The sheet-metal cabinet of a robot cell is lowered onto a flat steel deck and screwed down. Dust and splashes must not creep in under its walls, and this seal closes that joint.

Requirements, with x = 0 and y = 0 at the robot's axis:
- The cabinet's sole is a flat frame 45 wide. Its outside runs from x = −323 to 803 and y = −238 to 238, with corners of R18.
- Spacers of 16 diameter hold the sole 2 above the deck. They stand at x = −150, 270 and 690, y = ±205.
- The seal is fixed to the deck before the cabinet comes down, and must stay put when the cabinet is lifted off for service.
- It carries no weight; the spacers do.
- IP54, indoors. 300 a year.

Since the spacers fix the gap at 2 mm, the seal only has to be thicker than that. I take 3 mm foam, which is squeezed by a third all round however hard the screws are tightened.

It is one closed frame, 1,120 × 470 outside and 15 wide, so there is no butt joint to leak. Its outer edge lies 3 mm inside the sole's, which hides it and allows for some error in sticking it down. Its inner edge is at y = ±220 and the spacers reach 213, so 7 mm stays free between them and the foam needs no holes.

The corners are R15 outside and R10 inside, which leaves the strip about 19 wide there. A laser cuts it from sheet. For 300 large frames a year I wouldn't buy a knife of this size. It is glued to the deck.

The part in FreeCAD (millimetres):

```python
"""Sole seal."""

import FreeCAD as App
import Part
from FreeCAD import Vector

CAB_REAR = -325
CAB_FRONT = 805
CAB_HALF = 240
CAB_ROUND = 20
SKIN = 2
SOLE_SEAL = dict(t=3, wide=15)


def rounded_box(long, across, t, radius):
    """A plate with rounded corners, centred in the cabinet."""
    corner = Vector((CAB_FRONT + CAB_REAR) / 2 - long / 2, -across / 2, 0)
    box = Part.makeBox(long, across, t, corner)
    upright = [e for e in box.Edges if abs(e.CenterOfMass.z - t / 2) < 1e-6]
    return box.makeFillet(radius, upright)


def sole_frame(inset, wide, t):
    """A strip along the inside of the cabinet's walls."""
    long, across = CAB_FRONT - CAB_REAR - 2 * inset, 2 * (CAB_HALF - inset)
    outer = rounded_box(long, across, t, CAB_ROUND - inset)
    inner = rounded_box(long - 2 * wide, across - 2 * wide, t, 10)
    return outer.cut(inner)


seal = sole_frame(SKIN + 3, SOLE_SEAL["wide"], SOLE_SEAL["t"])

result = seal
Part.show(result)
```
